Drawer that brings two cells out of a robot's back for charging. Millimetres from mid-axle on the deck; x left, y rearward, z up.
- Way: a dovetail groove, y 20 to 66, 20.6 wide at its floor (z 1.2), narrowing at 45° to 16.8; its last 5 mm flare to 25.6. Its body is up to 38.4 wide, with its top at z 4. Its rear face stops the drawer.
- A block in the groove, 5.4 wide, z up to 4, starts at y 51.8. It must end the travel at 64.
- A sprung hook at y 68.2 reaches from x 24 to 25.5, z 0 to 4, and must hold the drawer shut.
- Cell holder: 77 x 41 x 20, middle at y 26.5, with 3.2 holes at (-18, -10) and (18, 10) from its middle. Thin double-sided tape holds it down.
- Rocker switch, facing rearward: cut-out 19.2 x 13, panel 0.8 to 2.5.
- The battery lead is anchored at (-15, -3).
- The deck has a 16 mm hole at (0, -16), through which the stop screw goes in once the drawer is shut.
- Ceiling z 30; posts beyond x ±39.7.
- Load 0.12 kg; 200 a year.

Drawer, switch panel and rails are one PETG print. It stands on the panel, so the rails need no supports and the switch's cut-out stays sharp. The bosses on the floor have 45° ramps for the same reason.

The rails are 20 mm wide at the bottom, with 0.3 mm of play a side. They run from the panel to y -19.5, so 19 mm of their full width is still in the way at full travel, 14 mm of it ahead of the flare. Their tips taper to find the groove.

A boss at y -15 takes an M3 insert from below. The stop screw's 5.6 mm head then meets the block after 51.8 - (-15 + 2.8) = 64 mm. Beside the panel's foot, a lug ending at x 24.3 gives the hook 1.2 mm to hold.

The panel is 2 mm thick, within the switch's range, and two webs brace it. Its cut-out is eased by 0.2 mm for printing. Pegs in the holder's holes take the knocks. The lead's tie is sunk into the underside, so that it passes over the way's body.

CAD program (FreeCAD, mm):

```python
"""Battery tray."""

import FreeCAD as App
import Part
from FreeCAD import Vector

SIDES = (1, -1)  # left, right
TIE_W = 2.5
TIE_T = 1
TIE_SPAN = 7
INSERT_D, INSERT_L = 4, 4
DECK_T = 3
LOOP_Y = -3  # the plane in which the battery lead folds
HOLDER_W = 41
HOLDER_Y = 26.5
HOLDER_HOLES = [(-18, -10), (18, 10)]
RUNNER_BASE = 1.2
RUNNER_H = 4
RUNNER_PLAY = 0.3
RUNNER_FLARE = 2.5
RAIL_IN, RAIL_OUT, RAIL_LAND = 3.3, 10, 0.4  # a 45 degree dovetail
TRAY_FLOOR_Z, TRAY_FLOOR_T, TRAY_W, TRAY_NOSE, TONGUE_W = RUNNER_H + RUNNER_PLAY, 1.6, 50, -19.5, 36
TRAY_TOP = TRAY_FLOOR_Z + TRAY_FLOOR_T
PANEL_Y, PANEL_W, PANEL_H, PANEL_T, WEB_T = 68, 56, 25, 2, 1.6
STOP_Y = -15
STOP_BOSS = (9, 7)
LATCH_X = 21.2
LATCH_T = 2.8
SWITCH_Z, SWITCH_PLAY = 14.5, 0.2
TRAY_TIE_X, TIE_RECESS, GUIDE_D, GUIDE_AT = -15, 1.2, 2.2, (53.5, TRAY_TOP + 1.1)


def prism(points, direction):
    """Extrude the closed polygon through the points."""
    return Part.Face(Part.makePolygon(points + points[:1])).extrude(direction)


def make_battery_tray():
    """A drawer for the cell holder on two dovetail rails. Its rear panel takes the switch, and its tongue the stop screw and the lead's tie; its origin lies on the lower deck."""
    front, back, inside = HOLDER_Y - HOLDER_W / 2, HOLDER_Y + HOLDER_W / 2, PANEL_Y - PANEL_T

    # rails
    rise = TRAY_FLOOR_Z - RUNNER_BASE - RAIL_LAND
    profile = [(RAIL_IN, RUNNER_BASE), (RAIL_OUT, RUNNER_BASE), (RAIL_OUT, RUNNER_BASE + RAIL_LAND), (RAIL_OUT - rise, TRAY_FLOOR_Z), (RAIL_IN, TRAY_FLOOR_Z)]
    rail = prism([Vector(x, TRAY_NOSE, z) for x, z in profile], Vector(0, inside - TRAY_NOSE, 0))
    # their tips taper
    tip = [(RAIL_OUT - RUNNER_FLARE, TRAY_NOSE), (RAIL_OUT + RUNNER_FLARE, TRAY_NOSE), (RAIL_OUT + RUNNER_FLARE, TRAY_NOSE + 2 * RUNNER_FLARE)]
    rail = rail.cut(prism([Vector(x, y, 0) for x, y in tip], Vector(0, 0, TRAY_FLOOR_Z)))
    solids = [rail, rail.mirror(Vector(0, 0, 0), Vector(1, 0, 0))]
    holes = []

    # floor; the tongue keeps the lead off the discs that turn on the motors' shafts, in openings in the deck
    half = [(RAIL_OUT, TRAY_NOSE), (TONGUE_W / 2, TRAY_NOSE + 8), (TONGUE_W / 2, front), (TRAY_W / 2, front + 7), (TRAY_W / 2, inside)]
    outline = half + [(-x, y) for x, y in reversed(half)]
    floor = prism([Vector(x, y, TRAY_FLOOR_Z) for x, y in outline], Vector(0, 0, TRAY_FLOOR_T))

    panel = Part.makeBox(PANEL_W, PANEL_T, PANEL_H - TRAY_FLOOR_Z, Vector(-PANEL_W / 2, inside, TRAY_FLOOR_Z))
    corners = [e for e in panel.Edges if e.CenterOfMass.z > PANEL_H - 0.1 and abs(e.CenterOfMass.x) > PANEL_W / 2 - 0.1]
    panel = panel.makeFillet(4, corners)
    # the foot stops on the runner's end
    solids.append(Part.makeBox(TONGUE_W, PANEL_T, TRAY_FLOOR_Z, Vector(-TONGUE_W / 2, inside, RUNNER_BASE)))
    # the latch hooks behind this lug
    lug_x = LATCH_X + LATCH_T + RUNNER_PLAY
    lug_w = PANEL_W / 2 - lug_x
    solids.append(Part.makeBox(lug_w, PANEL_T, TRAY_FLOOR_Z, Vector(lug_x, inside, RUNNER_BASE)))
    # a 21 x 15 rocker switch's cut-out, eased for printing
    cut_l, cut_w = SWITCH_CUT_L + SWITCH_PLAY, SWITCH_CUT_W + SWITCH_PLAY
    holes.append(Part.makeBox(cut_l, PANEL_T + 2, cut_w, Vector(-cut_l / 2, inside - 1, SWITCH_Z - cut_w / 2)))
    solids.append(panel)

    # webs brace the panel, and one guides the switched lead
    web = [(back + 0.5, TRAY_TOP), (inside, TRAY_TOP), (inside, PANEL_H - 4), (back + 0.5, TRAY_TOP + 1.5)]
    for s in SIDES:
        x = s * (TRAY_W - WEB_T) / 2 - WEB_T / 2
        solids.append(prism([Vector(x, y, z) for y, z in web], Vector(WEB_T, 0, 0)))
        holes.append(Part.makeCylinder(GUIDE_D / 2, WEB_T, Vector(x, *GUIDE_AT), Vector(1, 0, 0)))

    # pegs in the holder's screw holes take the knocks
    for x, y in HOLDER_HOLES:
        solids.append(Part.makeCone(1.45, 0.9, 1.2, Vector(x, HOLDER_Y + y, TRAY_TOP)))

    # bosses for the stop screw's insert and for the tie, with ramps to print on
    for x, y, length, width, top in (
        (0, STOP_Y, STOP_BOSS[0], STOP_BOSS[0], TRAY_FLOOR_Z + STOP_BOSS[1]),
        (TRAY_TIE_X, LOOP_Y, TIE_SPAN + 5, 6, TRAY_FLOOR_Z + TIE_RECESS + DECK_T),
    ):
        boss = [(y - length / 2, TRAY_TOP), (y + length / 2 + top - TRAY_TOP, TRAY_TOP), (y + length / 2, top), (y - length / 2, top)]
        solids.append(prism([Vector(x - width / 2, v, z) for v, z in boss], Vector(width, 0, 0)))
    holes.append(Part.makeCylinder(INSERT_D / 2, INSERT_L + 2, Vector(0, STOP_Y, TRAY_FLOOR_Z)))

    # the tie lies sunk in the underside
    tie_w, tie_l = TIE_W + 0.5, TIE_SPAN + TIE_T + 1
    tie_x = TRAY_TIE_X - tie_w / 2
    holes.append(Part.makeBox(tie_w, tie_l, TIE_RECESS, Vector(tie_x, LOOP_Y - tie_l / 2, TRAY_FLOOR_Z)))
    for s in SIDES:
        y = LOOP_Y + s * TIE_SPAN / 2 - (TIE_T + 1) / 2
        holes.append(Part.makeBox(tie_w, TIE_T + 1, PANEL_H, Vector(tie_x, y, TRAY_FLOOR_Z)))

    tray = floor.multiFuse(solids).removeSplitter()
    for hole in holes:
        tray = tray.cut(hole)
    return tray.removeSplitter()


SWITCH_CUT_L = 19.2  # cut-out length
SWITCH_CUT_W = 13  # cut-out width

result = make_battery_tray()
Part.show(result)
```
